The deck of a 13 kg flow cytometer needs a wall under its right edge. In mm: x forward, y right, z above the bench.

The wall stands between floor (z 18, flat out to y 165.8) and deck (z 168.6), within x -194, where the rear panel's screws end, and 199. M4 screws, x/y: from below -110/143 and 20/143; from above -183/155, -52/155, 93/155. The right rubber feet's M6 screws come through the floor at ±168/143 and end in this part. With them it passes half the weight, 64 N.

The power supply's bracket stands on its foot; M4 screws pass up to it at -85/143 and -5/143. Screw heads behind the supply reach y 163.7. An earth stud M4 sits at x -150, z 60.

Keep clear of a drip tray on the floor (to y 129.2), a post under the deck at x 81 to 119 (to y 141.7), a cable grommet, 28 across, under the deck at -11/150, and two M4 studs that stick out 3.7 below the deck at -100/141 and 172/141. Yearly number: 600.

A folded sheet of aluminium 5052-H32, 2.28 mm thick and laser-cut, does this job with a foot below and flanges above. The wall is 384 mm long, and its inner face at y 165.7 clears the supply's screw heads by 2 mm.

The foot is 37 mm wide and runs the full length. It reaches y 131: far enough to surround the 11 mm press-in nuts of the rubber feet, and 1.8 mm short of the drip tray. The feet's screws clamp it to the case floor, so both sheets share the 64 N.

The upper flange is only 24 mm wide, because the M4 studs under the deck begin 1 mm beyond it, and the post 2.3 mm. It is split into two lengths of 150 mm. The gap of 84 mm between them leaves the cable grommet free.

Press-in nuts take the screws of floor and deck, so nobody has to hold a nut inside the case. The bracket's screws pass through 4.5 mm holes.

CAD program (build123d, mm):

```python
"""Deck wall. Here y is 0 at its outer face, which stands at y 168 in the brief; x and z are the brief's."""

from build123d import *

UP = (0, 0, 1)
DOWN = (0, 0, -1)
FORE = (1, 0, 0)
RIGHT = (0, 1, 0)
LEFT = (0, -1, 0)
CUT = Mode.SUBTRACT
CLINCH = {3: (4.2, 6.3, 1.5), 4: (5.4, 7.9, 2), 5: (6.4, 8.7, 2), 6: (8.7, 11, 4)}  # hole, body, height
THICK, THIN = 3.04, 2.28
LOW = 15
FLOOR = LOW + THICK
FEET = [(x, y) for x in (-168, 168) for y in (-143, 143)]
DECK_TOP, DECK_T = 175, 6.35
DECK_LOW = DECK_TOP - DECK_T
WALL_Y = 168
WALL_SCREWS = [(-110, 143), (20, 143)]
BRACKET_SCREWS = [(-85, 143), (-5, 143)]
WALL_FOOT, WALL_LIP = 37, 24
DECK_SCREWS = [(-150, 63), (-34, 63), (150, -3), (-183, 155), (-52, 155), (93, 155)]
EARTH = (-150, 60)


def at(x=0, y=0, z=0, way=UP, along=None):
    """A place whose z axis points that way."""
    return Location(Plane((x, y, z), z_dir=way, x_dir=along or (RIGHT if way[0] else FORE)))


def rim(x, y, z, out, way):
    """The outer corner of a fold: the sheet ends toward out, its flange points that way."""
    return at(x, y, z, way, tuple(Vector(out).cross(Vector(way))))


def block(x0, x1, y0, y1, z0, z1, mode=Mode.ADD):
    with Locations(((x0 + x1) / 2, (y0 + y1) / 2, (z0 + z1) / 2)):
        Box(abs(x1 - x0), abs(y1 - y0), abs(z1 - z0), mode=mode)


def rod(d, z0, z1, mode=Mode.ADD):
    with Locations((0, 0, (z0 + z1) / 2)):
        Cylinder(d / 2, abs(z1 - z0), mode=mode)


def bores(d, places, deep=12):
    with Locations(*places):
        rod(d, -deep, deep, CUT)


def folded(line, t, r, length):
    """Sheet bent along a middle line in y and z, and so long in x."""
    with BuildPart() as p:
        with BuildSketch(Plane.YZ):
            with BuildLine():
                FilletPolyline(*line, radius=r + t / 2)
            trace(line_width=t)
        extrude(amount=length / 2, both=True, dir=FORE)
    return p.part


def flange(length, height, t=THIN):
    """A flange on a rim, with a relief at each end."""
    block(-length / 2 - t, length / 2 + t, -2.5 * t, height, -1, t + 1, CUT)
    add(folded([(-2.5 * t, t / 2), (-t / 2, t / 2), (-t / 2, height)], t, t, length))


with BuildPart() as p:
    block(-192, 192, -THIN, 0, FLOOR + THIN, DECK_LOW - 0.3)
    with Locations(rim(0, 0, FLOOR, DOWN, LEFT)):
        flange(384, WALL_FOOT)
    with Locations(rim(-117, 0, DECK_LOW, UP, LEFT), rim(117, 0, DECK_LOW, UP, LEFT)):
        flange(150, WALL_LIP)
    with Locations((0, -WALL_Y)):
        bores(CLINCH[6][0], [(x, y, FLOOR) for x, y in FEET if y > 0])
        bores(CLINCH[4][0], [(*c, FLOOR) for c in WALL_SCREWS] + [(*c, DECK_LOW) for c in DECK_SCREWS[3:]])
        bores(4.5, [(*c, FLOOR) for c in BRACKET_SCREWS])
        bores(4, [at(EARTH[0], WALL_Y, EARTH[1], LEFT)])

result = p.part
```
